Two screws at the shoulders of a floor washer's body sit at the bottom of deep round wells in the rear shell. We want each well closed, so that splashes stay out and the back looks finished. A service fitter must be able to pick the plug out and push it back in.

Measured along the well's axis from where it meets the surface: the well is 7.4 mm across at the mouth and narrows inward by 0.6° a side. It is clear for 30 mm before the screw's head. The shell isn't square to the well: its surface there is tilted by about 62° from square. It also bulges, so that the well's edge lies about 6 mm above the middle on one side and about 9 mm below it on the other. The plug should lie no higher than that surface. It carries no load except its own grip, and sees tap water and household cleaner. The yearly need is 600,000.

A plug that must seal, grip and come out again wants to be soft, so I press it in EPDM, which stands water and cleaner. No clip or adhesive is needed.

The body is a plain 8 mm round. In a well of 7.4 mm at the mouth it is about 0.6 mm tight, and the taper of the well tightens it a little further in. The first millimetre is tapered from 6.8 mm, so it starts by hand.

The top is cut at 62°, to lie along the shell, and the inner end is 12 mm below the middle of the top. That makes one side about 19.5 mm long and the other about 4.5 mm. A top at 52° with the inner end at 9 mm would be too flat and too short: with the middle flush, the short side would stand nearly 4 mm out at the well's low edge and its inner end would barely enter the well, so the plug wouldn't seal there. Because the top is flat and the shell bulges, the plug is pushed in until its middle lies 2 mm under the surface. The high and low ends of the top are then each about 0.5 mm under the well's edge, and the short side is in the well over its whole length. The slanting top also shows the fitter which way round the plug goes. The mould parts at the inner end, so no flash line shows outside.

The part in CadQuery (millimetres):

```python
"""Screw plug. Closes a shoulder screw's well; its top slants at 62 degrees, and z = 0 is at the middle of it."""

import cadquery as cq

PLUG_D = 7.6

plug = (
    cq.Workplane("XZ")
    .polyline([(0, -12), (PLUG_D / 2 - 0.4, -12), (PLUG_D / 2 + 0.2, -11), (PLUG_D / 2 + 0.2, 8), (0, 8)])  # reaches past the well's low edge
    .close()
    .revolve(360, (0, 0, 0), (0, 1, 0))
    .cut(
        cq.Workplane("XY")
        .box(40, 40, 20, centered=(True, True, False))
        .rotate((0, 0, 0), (0, 1, 0), 62)
    )
)

result = plug
```
